Forty of these form the fixed "teeth" of a cycloidal reducer; hardened lobes roll over them.

- Each lies in a half-round iron seat of 8.000 mm diameter and must turn there in grease.
- Two bearing rings, 30.0 mm apart, close the ends of the seat.
- It is slid in endways, by hand, after the lobed discs are in place.
- The lobes press on it with about 0.85 kN at rated load, and five times that at an emergency stop.
- The space left between seats and lobes differs by up to 0.008 mm from one unit to the next, and the play must be taken up at assembly without reworking the housing.
- The reducer must last 6,000 hours.
- We need 400,000 a year.

A line contact under rolling load asks for through-hardened bearing steel, here 100Cr6 at 61 HRC. At 400,000 a year the blank is cropped from wire and pressed to shape, which wastes almost nothing. Centreless grinding then sets the diameter.

The middle size is 7.995 mm, leaving 0.005 in the seat so that the pin turns instead of sliding under the lobes. Grinding to five grades from 7.991 to 7.999, 0.002 apart, covers the spread between units: each housing and its discs are measured, and one grade is picked for all forty.

The length is 29.9, so the bearing rings hold the pin with 0.1 mm of end play and never clamp it. Chamfers of 0.5 at both ends let it start into the seat and past the lobes. The pin is the same both ways round, so it can't be fitted wrongly.

CAD program (FreeCAD, mm):

```python
"""Ring pin."""

import FreeCAD as App
import Part
from FreeCAD import Vector

PIN_SEAT_D, PIN_PLAY = 8, 0.005  # the pins turn in their seats
PIN_D, PIN_L, PIN_EDGE = PIN_SEAT_D - PIN_PLAY, 29.9, 0.5

pin = Part.makeCylinder(PIN_D / 2, PIN_L)
pin = pin.makeChamfer(PIN_EDGE, [e for e in pin.Edges if isinstance(e.Curve, Part.Circle)])

result = pin
Part.show(result)
```
